- End plate of a carriage that rolls sideways on two rails and carries a turning tool head. Two per machine, 20 a year; one piece should serve both ends.
- Datum: the rail's axis for height, the head's turning axis for x.
- The rail is a 70 mm square tube on edge. Its axis lies 60 mm outboard of the plate's outer face.
- Rollers on 20 mm pins: two at x = -135 and 385, 80.5 mm up; two below them, nominally 80.9 mm down, to be set to the rail. Roller middles are over the rail's axis.
- Two 60 mm square cross tubes butt on the inner face at x = -215 and 300, centred 23 mm down.
- Rear end only: a drive arm with M12 screws at (365, ±30) and (398, 0); a 70 x 30 mm tube on the outer face at x = 147, its top 83 mm up; a stop arm 53 mm wide, joined edge to edge at x = -248 to -195, 63 mm down.
- Front end only: a hose guide with M8 screws at x = 122 and 158, 55 mm up.
- Moving mass 450 kg, centred on the head's axis.

The head's axis is nearer the left rollers, so these carry 385/520 of 4.4 kN, or 1.6 kN each. That load sits 66 mm out from the middle of the plate's thickness and bends the plate with 108 N m. Even a strip only 50 mm wide and 12 mm thick would see 90 MPa, so mild steel is enough.

The outline is laser-cut, 677 mm long and 220 mm high. It rises and drops to reach the four pins, and its left tail gives the stop arm an edge to weld to. The middle of the top edge is 83 mm up, level with the tube that stands there.

The upper pins have round holes, which set the carriage's height. The lower ones have upright slots with 3 mm of travel, so the rollers can be brought up to a rail that is never quite to size. The round pin holes are reamed after welding. Every plate has all the tapped holes, M12 and M8, so there is only one piece to stock. This has a price at the rear: the tube's lower edge, 53 mm up, crosses both M8 holes, which reach from 51 to 59 mm, and a weld along it would run into them. So that seam stops 5 mm short of each hole, which leaves 33 of its 70 mm; the tube's other three sides are welded in full.

CAD program (OpenSCAD, mm):

```openscad
// Carriage plate. x runs from the head's axis; y is the height above the ground, with the rail's axis at 2865.

$fn = 96;

PIN_D = 20;
GIRDER = 70;
RAIL_Z = 2865;
GUIDE_HOLES = [-18, 18];
ROLLER_XS = [-135, 385];
ROLLER_VEE = 31;
CARRIAGE_T = 12;
BEARER = 60;
BEARER_Z = 2842;
DECK_TOP = BEARER_Z - BEARER / 2;
BEARER_TOP = BEARER_Z + BEARER / 2;
SHIFT_BOLTS = [[365, 2835], [398, 2865], [365, 2895]];
HOSE_GUIDE_AT = [140, 2920];

function unit(v) = v / norm(v);

// The arc that rounds the corner p between its neighbours a and b.
function corner_arc(a, p, b, radius) =
    let (
        u = unit(a - p),
        v = unit(b - p),
        half = acos(u * v) / 2,
        inward = unit(u + v),
        centre = p + inward * radius / sin(half),
        middle = atan2(-inward[1], -inward[0]),
        sweep = (180 - 2 * half) * sign(v[0] * u[1] - v[1] * u[0]),
        steps = max(2, ceil($fn * abs(sweep) / 360))
    )
    [for (i = [0 : steps])
        let (angle = middle + sweep * (i / steps - 0.5))
        centre + radius * [cos(angle), sin(angle)]];

// A polygon; each corner is rounded to the radius in its third number.
module contour(corners) {
    n = len(corners);
    xy = [for (c = corners) [c[0], c[1]]];
    polygon([for (i = [0 : n - 1])
        each corner_arc(xy[(i + n - 1) % n], xy[i], xy[(i + 1) % n], corners[i][2])]);
}

module holes(d, centres) {
    for (c = centres) translate(c) circle(d = d);
}

module upright_slot(length, d) {
    hull()
        for (y = [-length / 2, length / 2]) translate([0, y]) circle(d = d);
}

ROLLER_RISE = GIRDER * cos(45) + ROLLER_VEE;
ROLLERS = [for (rise = [ROLLER_RISE, -ROLLER_RISE - 0.4], x = ROLLER_XS) [x, RAIL_Z + rise]];

module carriage_plate() {
    left = ROLLER_XS[0];
    right = ROLLER_XS[1];
    low = RAIL_Z - 112;
    high = RAIL_Z + 108;

    linear_extrude(height = CARRIAGE_T, center = true)
        difference() {
            contour([
                [left - 125, DECK_TOP - 10, 10],
                [left - 50, DECK_TOP - 10, 10],
                [left - 35, low, 20],
                [left + 35, low, 20],
                [left + 85, DECK_TOP - 10, 20],
                [right - 85, DECK_TOP - 10, 20],
                [right - 35, low, 20],
                [right + 32, low, 25],
                [right + 32, high, 25],
                [right - 25, high, 20],
                [right - 50, high - 25, 20],
                [left + 50, high - 25, 20],
                [left + 25, high, 20],
                [left - 30, high, 20],
                [left - 50, RAIL_Z + 35, 10],
                [left - 125, BEARER_TOP + 12, 10]
            ]);
            holes(PIN_D, [ROLLERS[0], ROLLERS[1]]);
            for (i = [2, 3])
                translate(ROLLERS[i]) upright_slot(3, PIN_D + 0.3);  // the lower rollers are set to the rail
            holes(12, SHIFT_BOLTS);
            holes(8, [for (x = GUIDE_HOLES) HOSE_GUIDE_AT + [x, 0]]);  // at the rear, the tube's lower seam stops 5 short of each
        }
}

carriage_plate();
```
